- Job: the hinged top cover of a floor robot, over its dust bin. 100,000 a year, in full view among painted parts.
- Datum: robot centre on the floor; x forward, y left, z up (mm).
- Top surface: sphere of radius 1270, crown at z 80.
- Seat: 2.4 below that surface. Its edge is |x/145.4|^2.5 + |y/123.4|^2.5 = 1. A fixed panel starts at x 84.25.
- Two hinge arms: top faces at z 69.5, screw holes at x 66, y ±39 and ±53; each arm, centred on y ±46, runs on to x 81. Openings in the seat: x 60 to 75, y ±34 to ±58.
- Fixed catch magnet, 6 across: top at (-130, 0, 68.6), in a 10 mm well.
- Glossy strip, 1.28 thick on 0.12 of tape, standing 0.3 proud: taut outline round circles (76, ±72) radius 2 and (81.8, ±79) radius 0.8. A 2.2 pip under it at (80.5, 76).
- Lamps below (78.3, 0) and (78.3, ±12).
- Opened by a fingertip at the rear, about 6 N. A notch in the seat, y ±29 with its floor at z 62.5, runs in under the lid's edge as far as x -138.

The lid is a large painted shell with small features underneath, which suits injection moulding in ABS. I make it 2.2 mm thick, so it clears its seat by 0.2 and hangs on hinges and magnet alone. The outline stays 0.4 inside the seat, and the straight edge stops at x 83.75 for a 0.5 seam.

The strip gets a recess 1.1 deep, which leaves 1.1 mm of lid under it. Three 3.5 mm holes pass the lamps' light, and a 3 mm hole takes the pip.

Four 4.6 mm bosses reach down to the hinge arms, with 1.7 pilots for 2.2 thread-forming screws. The pilots enter the skin by only 0.3, so nothing shows on top. A rib 7 mm ahead of each screw pair also bears on the arm and steadies the joint against rocking.

At the rear, a boss holds a 6 x 2 magnet that stands 0.2 proud, so the two magnets meet before any plastic does.

CAD program (CadQuery, mm):

```python
"""Lid."""

import math
import cadquery as cq

SIDES = (1, -1)  # left, right
RIB = 1.4
DRAFT = 0.6
SMALL_BOSS = 4.6
SMALL_PILOT = 1.7
CROWN_Z = 80
DOME_R = 1270
SKIRT_Z = 24
OVAL_X, OVAL_Y, OVAL_POWER, SEAM_X, SEAM_GAP = 145, 123, 2.5, 84, 0.5
LID_T = 2.2
STRIP_X, STRIP_Y, STRIP_SEAT = 74, 80, 1.1
STRIP_GATE = (80.5, 76)
PIP_D = 2.2
LAMPS = [(78.3, y) for y in (-12, 0, 12)]
LAMP_D = 3.5
HINGE_Y = 46
FOOT_X, FOOT_Y, FOOT_Z, HEEL = 66, 7, 69.5, 7  # the lid is screwed to each arm's foot, and bears on it with a rib further forward
CATCH_AT, CATCH_Z, MAGNET_D, MAGNET_T = (-130, 0), 68.6, 6, 2
LEDGE_Z = (64.5, 66.5)


def polar(radius, degrees, about=(0, 0)):
    return about[0] + radius * math.cos(math.radians(degrees)), about[1] + radius * math.sin(math.radians(degrees))


def both(points):
    """Places on the left, and their twins on the right."""
    return [(x, side * y) for x, y in points for side in SIDES]


def outline(plane, corners, grow=0):
    """A taut band, led anticlockwise round circles (x, y, r)."""
    normals = []
    for (x0, y0, r0), (x1, y1, r1) in zip(corners, corners[1:] + corners[:1]):
        angle = math.atan2(y1 - y0, x1 - x0) - math.acos((r0 - r1) / math.hypot(x1 - x0, y1 - y0))
        normals.append(math.degrees(angle))
    bends = []
    for (x, y, r), before, after in zip(corners, normals[-1:] + normals, normals):
        turn = (after - before) % 360
        bends.append([polar(r + grow, before + part * turn, (x, y)) for part in (0, 0.5, 1)])
    band = plane.moveTo(*bends[0][0]).threePointArc(*bends[0][1:])
    for start, middle, end in bends[1:]:
        band = band.lineTo(*start).threePointArc(middle, end)
    return band.close()


def drill(places, d, start, end):
    return cq.Workplane("XY", origin=(0, 0, start)).pushPoints(places).circle(d / 2).extrude(end - start)


def boss(at, d, top, bottom):
    """A round boss that hangs from top to bottom, narrowing by the draft."""
    high = top - bottom
    tip = d / 2 - high * math.tan(math.radians(DRAFT))
    return cq.Solid.makeCone(d / 2, tip, high, cq.Vector(*at, top), cq.Vector(0, 0, -1))


def dome_z(r, depth=0):
    return CROWN_Z - DOME_R + math.sqrt((DOME_R - depth) ** 2 - r * r)


def dome(depth):
    """All that lies more than depth under the top surface."""
    return cq.Workplane(cq.Plane((0, 0, CROWN_Z - DOME_R), (0, 0, -1), (0, 1, 0))).sphere(DOME_R - depth)


def oval_radius(a):
    """The outline that lid and front panel share."""
    return (abs(math.cos(a) / OVAL_X) ** OVAL_POWER + abs(math.sin(a) / OVAL_Y) ** OVAL_POWER) ** (-1 / OVAL_POWER)


STRIP_OUTLINE = [(STRIP_X + 2, -STRIP_Y + 8, 2), (SEAM_X - 2.2, -STRIP_Y + 1, 0.8), (SEAM_X - 2.2, STRIP_Y - 1, 0.8), (STRIP_X + 2, STRIP_Y - 8, 2)]

skirt = cq.Workplane("XY", origin=(0, 0, SKIRT_Z))
high = CROWN_Z + 5 - SKIRT_Z

lid = (
    skirt.spline([polar(oval_radius(math.radians(a)), a) for a in range(0, 360, 10)], periodic=True, makeWire=True)
    .extrude(high)
    .intersect(dome(0))
    .cut(dome(LID_T))
    .intersect(cq.Workplane("YZ", origin=(SEAM_X - SEAM_GAP / 2, 0, 0)).rect(400, 400).extrude(-300))
)
strip = outline(cq.Workplane("XY", origin=(0, 0, SKIRT_Z)), STRIP_OUTLINE, 0.1).extrude(high)
lid = lid.cut(strip.cut(dome(STRIP_SEAT)))

# Lamp holes, room for the strip's gate, hinge bosses and ribs, and magnet seat
lid = lid.cut(drill(LAMPS, LAMP_D, CROWN_Z, LEDGE_Z[0]))
lid = lid.cut(drill([STRIP_GATE], PIP_D + 0.8, CROWN_Z, LEDGE_Z[0]))
for at in both([(FOOT_X, HINGE_Y + side * FOOT_Y) for side in SIDES]):
    lid = lid.union(boss(at, SMALL_BOSS, dome_z(math.hypot(*at), 1.5), FOOT_Z))
    lid = lid.cut(drill([at], SMALL_PILOT, FOOT_Z, dome_z(math.hypot(*at), LID_T - 0.3)))
for x, y in both([(FOOT_X + HEEL, HINGE_Y)]):
    top = dome_z(math.hypot(x, y), 1.6)
    lid = lid.union(
        cq.Workplane(cq.Plane((x, y, top), (1, 0, 0), (0, 0, -1))).rect(RIB, 10).extrude(top - FOOT_Z, taper=DRAFT)
    )
lid = lid.union(boss(CATCH_AT, 8.8, dome_z(CATCH_AT[0], 1.4), CATCH_Z + 0.2))
lid = lid.cut(drill([CATCH_AT], MAGNET_D + 0.1, CATCH_Z, CATCH_Z + MAGNET_T))

result = lid
```
